Round the lid of an upholstered bed base runs a soft visible edge, and this part is its cover. It has to look smooth from the side, hide foam and steel, and hold the top cloth.

Measurements start at the lid's finished outer edge, 1400 x 1900 mm. The padded body inside is 1 mm smaller all round, 51.5 mm thick, with corners of 127 mm radius in plan. Its upper edge is rounded to 7 mm, its lower one to 5. On top, a thin cloth begins 8 mm in from the edge and must be sewn to this part. Underneath, a steel frame tube lies from 6 to 36 mm in, and a black liner that begins 15 mm in will be glued over whatever ends there. The lid shuts on a cloth-covered rim 29 mm wide, once a day. We make 400 beds a year.

A flat strip can't follow edges that curve in plan and in section at once without creasing. I use knit velvet, 1 mm thick, which stretches. It is cut flat, sewn to a closed sleeve and pulled over the lid.

The band covers the side and turns in 28 mm at top and bottom. On top that gives 20 mm of overlap with the top cloth for the seam. Underneath, 22 mm lie on the frame tube, which is enough to glue it down under tension and still ends 8 mm short of the tube's inner edge. The liner then covers the last 13 mm, so no cut edge shows when the lid is up.

The 28 mm also stay within the rim's 29, so the whole turned-in edge lies over the rim when the lid is shut. Over the padded body the finished edges come out at 8 mm radius above and 6 below.

The part in FreeCAD (millimetres):

```python
"""Border. Velvet band round the lid: sewn to the top cloth, turned under the frame."""

import FreeCAD as App
import Part
from FreeCAD import Vector

WIDTH = 1400
LENGTH = 1900
CORNER_R = 128
CLOTH = 1
FOAM = 5
LID_EDGE_R = 8
LINER_T = 0.5
TOP_T = 0.5
LID_WRAP = 28
TUBE_H = 40
DECK_T = 6
FRAME_Z = LINER_T + CLOTH
DECK_Z = FRAME_Z + TUBE_H
PAD_Z = DECK_Z + DECK_T
LID_H = PAD_Z + FOAM + TOP_T + CLOTH


def pad(inset, z0, z1, top_r=0, bottom_r=0):
    """The bed's plan from z0 to z1, with rounded edges."""
    block = Part.makeBox(
        WIDTH - 2 * inset,
        LENGTH - 2 * inset,
        z1 - z0,
        Vector(inset - WIDTH / 2, inset - LENGTH / 2, z0),
    )
    uprights = [e for e in block.Edges if abs(e.Vertexes[0].Z - e.Vertexes[-1].Z) > 1e-4]
    block = block.makeFillet(CORNER_R - inset, uprights)
    for z, radius in ((z1, top_r), (z0, bottom_r)):
        if radius:
            rim = [e for e in block.Edges if all(abs(v.Z - z) < 1e-4 for v in e.Vertexes)]
            block = block.makeFillet(radius, rim)
    return block


def padded_lid(grow):
    """Frame, deck, foam and top cloth, grown all round."""
    return pad(CLOTH - grow, FRAME_Z - grow, LID_H - CLOTH + grow, LID_EDGE_R - CLOTH + grow, FOAM + grow)


result = padded_lid(CLOTH).cut(padded_lid(0)).cut(pad(LID_WRAP, 0, LID_H))
Part.show(result)
```
